An underwater robot carries its battery in a round aluminium tube under its belly. The tube's front end is already held. This part holds it near the rear, while the user pulls the battery out aft.

Datum: the tube's axis.
- Tube: 88.9 outside, anodised, no holes allowed.
- It hangs from a plastic panel whose underside is 33 below the axis. Threaded M4 inserts are at 72 to each side, entered from below.
- Tube and part go in together from below, through a slot 98 wide in the panel, which widens to an opening 128 wide and 24 long at this part.
- Another housing begins 56.8 above the axis; the floor is 71 below it.
- Loads: 30 N of weight and a 100 N pull along the tube.
- It must come off for service. Fresh and salt water. 40 a year.

With no holes allowed in the tube, it has to be held by friction. I use a slit ring with feet, all in one piece of 10 mm 6061-T6 plate, laser-cut and anodised; holes and thread are drilled in a jig.

The bore is 89.2, so it slides over the tube with 0.3 of play. Taking that up closes the 3 mm slit by about 0.9. The ring is 7.4 thick and its top is at 52, 4.8 below the upper housing. One M4 screw passes the upper lug and threads into the lower one, each 8 thick. At only 1 kN of screw tension, the grip is about 2π × 1000 × 0.15 = 940 N, against the 100 N pull.

The lugs end at 62.5 from the axis, so they pass the opening's 64. The feet reach out to 80 and are 10 thick. They lie against the panel's underside, where two M4 screws go up through 4.5 holes.

CAD program (build123d, mm):

```python
"""Power clamp. A slit ring that one screw draws shut on the power tube; its feet are screwed under the bottom panel."""

from collections import namedtuple
from build123d import *

SIDES = (-1, 1)
CLEAR = {2: 2.4, 3: 3.4, 4: 4.5, 5: 5.5, 10: 10.2, 14: 14.2, 24: 24.2}
BOTTOM_Z = 38
Housing = namedtuple("Housing", "od tube_od bore seat mouth way relief pcd face_ring length front z")
POWER = Housing(od=89, tube_od=88.9, bore=76.2, seat=79, mouth=6, way=62, relief=68, pcd=81, face_ring=68, length=246, front=-140, z=71)
CRADLE_T = 10
POWER_CRADLE_R = 52
POWER_FOOT = (74, 10)
KEEL_CLAMP_PLAY = 0.3
KEEL_CLAMP_FOOT = 80
KEEL_CLAMP_SCREW = 72
KEEL_LUG_X, KEEL_LUG_T, KEEL_SLIT, KEEL_PINCH_X = 62.5, 8, 3, 56


def at(origin, z_dir=(0, 0, 1), x_dir=None):
    """A place whose z points along z_dir."""
    return Plane(origin, x_dir or ((0, 1, 0) if z_dir[0] else (1, 0, 0)), z_dir).location


def blind(diameter, depth):
    """The room of a flat-bottomed hole that goes down from z = 0."""
    return Solid.make_cylinder(diameter / 2, depth, Plane.XY.offset(-depth))


KEEL_LUG_TOP = KEEL_SLIT / 2 + KEEL_LUG_T


def power_clamp_outline():
    with BuildSketch() as outline:
        Circle(POWER_CRADLE_R)
        with Locations((0, BOTTOM_Z - POWER.z)):
            Rectangle(2 * KEEL_CLAMP_FOOT, POWER_FOOT[1], align=(Align.CENTER, Align.MAX))
        Rectangle(KEEL_LUG_X, 2 * KEEL_LUG_TOP, align=(Align.MIN, Align.CENTER))
        Circle((POWER.tube_od + KEEL_CLAMP_PLAY) / 2, mode=Mode.SUBTRACT)
        Rectangle(KEEL_LUG_X, KEEL_SLIT, align=(Align.MIN, Align.CENTER), mode=Mode.SUBTRACT)
        fillet(outline.vertices().filter_by(lambda v: abs(v.X) > 1 and abs(v.Y) > 1), 1)
    return outline.face()


with BuildPart() as clamp:
    extrude(power_clamp_outline(), CRADLE_T, dir=(0, 0, 1))
    with Locations(at((KEEL_PINCH_X, KEEL_LUG_TOP, CRADLE_T / 2), (0, 1, 0))):
        add(blind(CLEAR[4], KEEL_LUG_T), mode=Mode.SUBTRACT)
        add(blind(4, 2 * KEEL_LUG_TOP), mode=Mode.SUBTRACT)
    with Locations(*[at((s * KEEL_CLAMP_SCREW, BOTTOM_Z - POWER.z, CRADLE_T / 2), (0, 1, 0)) for s in SIDES]):
        add(blind(CLEAR[4], POWER_FOOT[1]), mode=Mode.SUBTRACT)

result = clamp.part
```
